Children put fingers into the outlet of a pool robot, and a propeller turns below it, its blades at least 83 mm from the riser's mouth. This piece must keep a 12 mm test finger out of a riser that ends in a plain, flat mouth, 48 mm in bore and 52.6 mm outside, moulded in glass-filled polypropylene. Water leaves there at 13 m³/h and its push holds the robot on the pool's walls, so the jet should stay straight and lose little. The guard must not come off with hand tools, and no glue may be used. It is under chlorinated water all season. Yearly need: 20,000.

No opening may pass 12 mm, yet the jet needs its area. I use a ring on the mouth, a second ring 23 mm in bore inside it, and eight vanes between them; four run on to the centre as a cross. The widest gap, between the rings, is 11.1 mm. A small child's finger still passes, but from the guard's outer face it is 83 + 8 = 91 mm to the blades, and a finger that thin is shorter than that. Rings and vanes are 1.6 mm thick in the stream and leave about 1,475 of 1,810 mm² open, or 81%. They are 8 mm deep along the flow, which helps to keep it straight.

The guard is moulded in PP-GF30, like the riser, so the two can be welded. The outer ring has the riser's own 48 and 52.6 mm diameters. Under each vane a nose reaches 3 mm into the bore with 0.1 mm of play and centres the guard for welding.

The model, in CadQuery:

```python
"""Outlet guard."""

import cadquery as cq

DRAFT = 0.7
DUCT_WALL = 2.3
RISER_R = 24
VANES, VANE_T, VANE_H, VANE_RING = 8, 1.6, 8, 11.5  # in the outlet; no opening passes a 12 mm finger


def ring(r, t):
    """A ring about z, t thick at its foot, drafted on both sides."""
    return (
        cq.Workplane("XZ")
        .polyline([(r, 0), (r + t, 0), (r + t - 0.1, VANE_H), (r + 0.1, VANE_H)])
        .close()
        .revolve(360, (0, 0, 0), (0, 1, 0))
    )


def make_outlet_guard():
    """A ring of vanes on the riser's mouth; their lower ends centre it in the bore."""
    guard = ring(RISER_R, DUCT_WALL).union(ring(VANE_RING, VANE_T))

    length = 2 * (RISER_R + 1)
    guard = guard.union(cq.Workplane("XY").rect(length, VANE_T).extrude(VANE_H, taper=DRAFT))
    guard = guard.union(cq.Workplane("XY").rect(VANE_T, length).extrude(VANE_H, taper=DRAFT))

    inner, outer = VANE_RING + 0.8, RISER_R + 1
    short_vanes = (
        cq.Workplane("XY")
        .polarArray((inner + outer) / 2, 360 / VANES, 360, VANES // 2)
        .rect(outer - inner, VANE_T)
        .extrude(VANE_H, taper=DRAFT)
    )
    guard = guard.union(short_vanes)

    nose = (
        cq.Workplane("XZ")
        .polyline([
            (RISER_R - 6, 0),
            (RISER_R - 0.1, 0),
            (RISER_R - 0.2, -2),
            (RISER_R - 0.8, -3),
            (RISER_R - 3, -3),
        ])
        .close()
        .extrude(VANE_T / 2 - 0.1, both=True)
    )
    for k in range(VANES):
        guard = guard.union(nose.rotate((0, 0, 0), (0, 0, 1), 360 * k / VANES))
    return guard


result = make_outlet_guard()
```
